- Job: holds the middle rear post of a 2.2 m high welding screen on a concrete floor.
- Datum: the post's axis. x runs along the screen and +y points out of the cell.
- Post: 60 mm square steel box, welded upright on this part.
- Two stiffeners, 6.35 mm thick, are welded on as well. They reach 58 mm from the post's faces, one along +x and one along +y.
- A control cabinet 484 mm wide stands in front, centred on the post. Its rear face is at y = −43 mm and its underside only 10 mm above the floor.
- The site uses M10 floor anchors, set from above.
- Load: a person's push of 500 N at 1.1 m, inward or outward.
- Indoors, with grinding dust. 100 a year.

The push gives 550 N·m at the floor, but the cabinet leaves almost no foot on its side. So the plate is a T: 200 mm wide along the screen, ending at y = −40, with a 94 mm wide stem out to y = 100.

Six 11 mm holes take the anchors. If the post tips inward it turns about the front edge. The two anchors at y = 84 then pull 550 / 0.124 = 4.4 kN together. Outward, the front pair at y = −22 works at 122 mm, which is nearly the same.

S235 plate, 9.53 mm thick, is laser-cut, because the outline and holes then need no tooling. The stem begins at y = 47. There an outward push bends it with 4.5 kN × 53 mm over 1,420 mm³, or 168 MPa, even without its stiffener. The holes stand clear of both stiffeners, so a socket reaches every anchor. Corners have a 3 mm radius and the plate is tumbled.

The model, in CadQuery:

```python
"""Middle foot."""

import cadquery as cq

POST_FOOT = (200, 94)
POST_FOOT_T = 9.53
MIDDLE_FOOT_FRONT = 40  # the middle post's foot and its anchors stay behind the controller

(long, short) = (size / 2 for size in POST_FOOT)
half = [(long, -MIDDLE_FOOT_FRONT), (long, short), (short, short), (short, long)]
anchors = [(long - 16, 18 - MIDDLE_FOOT_FRONT), (long - 16, short - 14), (short - 14, long - 16)]

foot = (
    cq.Workplane("XY")
    .polyline(half + [(-x, y) for x, y in half[::-1]])
    .close()
    .extrude(POST_FOOT_T)
    .edges("|Z")
    .fillet(3)
    .faces(">Z")
    .workplane(origin=(0, 0, 0))
    .pushPoints(anchors + [(-x, y) for x, y in anchors])
    .hole(11)  # M10 anchors
)

result = foot
```
